Please close the open hub at the upper end of a welding robot's lower arm. The hub has a round well, 86 mm across and 54 mm deep, holding ten screw heads that fitters sometimes have to retighten. Spatter and grinding dust must stay out; there is no oil or pressure behind it.

The datum is the hub's axis and its machined outer face, which is about 113 mm across. Four M4 threads lie in that face on a 99 mm circle, the first at 45°. Nothing in the well stands above the face. In front of it, the arm's cable bracket crosses the hub's edge: a 5 mm steel plate on edge, 15 mm out from the face and partly over the thread at 225°. Two M6 screws beside the hub hold it, and it is fitted after the hub is closed. The part carries no load except a knock from a passing hose or pipe. We need 150 a year.

A flat disc does all of this. It is laser cut from 8 mm aluminium 5052-H32 and painted, with no milling at all.

At 110 mm across it overlaps the 86 mm well by 12 mm all round and stays about 1.5 mm inside the edge of the machined face, so no rim overhangs. Four plain 4.5 mm holes match the threads and leave about 3 mm of metal to the disc's edge. I leave out counterbores: the screw heads may stand proud here, and sinking them would add a second operation.

M4 x 16 screws pass the 8 mm plate and hold 8 mm deep in the casting. There is no gasket, because only spatter and dust have to be kept out. To open the well, the cable bracket comes off first, by its two M6 screws. Plate and screw head take 12 of the 15 mm behind it, and the 3 mm left won't let the screw at 225° back out of its 8 mm of thread. With the bracket away, four screws off and the well is open.

CAD program (OpenSCAD, mm):

```openscad
// J3 hub cap.

$fn = 192;
eps = 0.01;

CAP = 8;  // hub caps
CAP3_D = 110;
screw_hole = 4.5;  // M4 clearance
screw_circle = CAP3_D - 11;

module hub_cap(d, hole, circle_d) {
    difference() {
        cylinder(d = d, h = CAP);
        for (a = [45 : 90 : 315])
            rotate([0, 0, a])
                translate([circle_d / 2, 0, -eps])
                    cylinder(d = hole, h = CAP + 2 * eps);
    }
}

hub_cap(CAP3_D, screw_hole, screw_circle);
```
